Each of a delivery robot's two compartments is a plastic box that stands on a shelf between two steel side plates. Heights are from the box's underside; fore and aft positions are from the robot's middle.

The shelf must:
- carry the box and its load, 75 N, even when this lies at the front edge;
- fix to the side plates, whose inner faces stand 175 mm from the centre line, at holes 11 mm up: 160 and 15 mm ahead, and 165 mm behind;
- hold the box by two bosses that end 199 mm behind, 110 mm to each side and 22 mm up;
- keep within 163 mm of the centre line from 150 to 28 mm ahead, where drive parts stand;
- use no more than 2.7 mm below the box, since a steel beam of the frame crosses there, 16 to 44 mm ahead; only at the front, 200 mm ahead, are 18 mm free;
- slide in from the front.

Dry, indoors. 6,000 a year.

With 2.7 mm of height, only a thin sheet fits, so its stiffness has to come from bent edges. I use 2 mm 5052 aluminium, which bends well, cut by laser and folded.

The front edge turns down 16 mm, where there is room. Even if that edge carried all 75 N at mid span, it would see about 50 MPa and sag about half a millimetre over 350 mm.

But the edge stops 25 mm short of the side plates and hangs on the two front tabs, whose screws sit 40 mm behind it. The next screws are 145 mm further back, so the tabs take 75 x 185 / 145 = 96 N, or 48 N each. Over 25 mm, that puts 90 MPa into a neck 20 mm wide and 2 mm thick. With the load 100 mm to one side, one tab takes 75 N and sees about 140 MPa, still below the 160 MPa at which 5052-H32 may yield. The overhang adds about another half millimetre of sag, so the front drops by about 1 mm, and 2 mm are free below it.

All other flanges turn up, clear of the beam. The side ones stand 21 mm high against the side plates and have 5.5 mm holes. They are split into a short tab in front and a long one behind, and between them the sheet is cut back to 163 mm for the drive parts.

The rear flange is 32 mm high. Its front face lies against the two bosses, and screws go in from behind through 3.4 mm holes.

Over its side flanges, the shelf is 349.4 mm wide, give or take 0.3 mm. At 350 mm, exactly the space between the plates, it would jam as soon as a fold came out wide. Now even the widest has 0.3 mm to spare as it slides in; the screws then close the gap.

The sheet clears the beam by only 0.7 mm, while 75 N in the middle of a 2 mm sheet 350 mm square makes it sag by 1 mm if its edges are clamped, and by 2 mm if they can tilt. So a heavy load would make the bare metal knock on the beam. That is why a strip of 0.5 mm polyethylene tape, 40 mm wide and 320 mm long, goes on its underside over the beam. With the tape, the shelf uses 2.5 of the 2.7 mm, and under a heavy load it sinks by the last 0.2 mm and comes to rest quietly. The model is of the metal alone; a comment in it gives the tape's place.

The model, in CadQuery:

```python
"""Shelf."""

import math
import cadquery as cq

X, Y, Z = cq.Vector(1, 0, 0), cq.Vector(0, 1, 0), cq.Vector(0, 0, 1)
CLEAR = {3: 3.4, 4: 4.5, 5: 5.5, 6: 6.6, 8: 8.5}
WALL = 3
BAY_DEEP = 409
FRAME_Y = -221
BACK_Y = FRAME_Y + BAY_DEEP + WALL
THIN = 2
PLATE_X = 175
SHELF_X = PLATE_X - 0.3  # room to slide in, which the screws then close
POST_Y = (-15, 165)
SHELF_FRONT, SHELF_TAB_Y, SHELF_BACK = -200, -160, BACK_Y + 8

SHELF_SIDE_HOLES = [(y, 11) for y in (SHELF_TAB_Y, *POST_Y)]  # y, z
SHELF_BACK_HOLES = [(x, 22) for x in (110, -110)]  # x, z


def flange(start, length, out, up, high, t):
    """A square bend of inner radius t and its leg, with round corners. It runs from start along out x up.
    start lies on the sharp outer corner, and the sheet so far ends 2 t short of it."""
    s = math.sqrt(0.5)
    return (
        cq.Workplane(cq.Plane(origin=start, xDir=out, normal=out.cross(up)))
        .moveTo(-2 * t, 0)
        .threePointArc((-2 * t + 2 * t * s, 2 * t - 2 * t * s), (0, 2 * t))
        .lineTo(0, high)
        .lineTo(-t, high)
        .lineTo(-t, 2 * t)
        .threePointArc((-2 * t + t * s, 2 * t - t * s), (-2 * t, t))
        .close()
        .extrude(length)
        .faces(cq.selectors.DirectionMinMaxSelector(up, True))
        .edges(cq.selectors.ParallelDirSelector(out))
        .fillet(t)
    )


flat, side_end, tab = SHELF_X - 2 * THIN, POST_Y[1] + 12, (SHELF_TAB_Y - 10, SHELF_TAB_Y + 10)

# 0.5 polyethylene tape, 320 x 40, goes on its underside, with its middle at y = -30
shelf = (
    cq.Workplane("XY", origin=(0, 0, -THIN))
    .polyline([
        (0, SHELF_FRONT + 2 * THIN), (150, SHELF_FRONT + 2 * THIN), (150, tab[0]), (flat, tab[0]), (flat, tab[1]), (163, tab[1]),
        (163, -28), (flat, -28), (flat, side_end), (150, side_end), (150, SHELF_BACK - THIN), (0, SHELF_BACK - THIN),
    ])
    .close()
    .extrude(THIN)
    .edges(cq.selectors.NearestToPointSelector((150, tab[0], -THIN / 2)))
    .fillet(6)
    .edges(cq.selectors.NearestToPointSelector((150, side_end, -THIN / 2)))
    .fillet(3)
)
for y0, y1 in (tab, (-28, side_end)):
    shelf = shelf.union(flange((SHELF_X, y1, -THIN), y1 - y0, X, Z, 21, THIN))
shelf = (
    shelf.mirror("YZ", union=True)
    .union(flange((-150, SHELF_FRONT, 0), 300, -Y, -Z, 16, THIN))
    .union(flange((-150, SHELF_BACK + THIN, -THIN), 300, Y, Z, 32, THIN))
    .cut(cq.Workplane("YZ").pushPoints(SHELF_SIDE_HOLES).circle(CLEAR[5] / 2).extrude(250, both=True))
    .cut(cq.Workplane("XZ").pushPoints(SHELF_BACK_HOLES).circle(CLEAR[3] / 2).extrude(250, both=True))
)

result = shelf
```
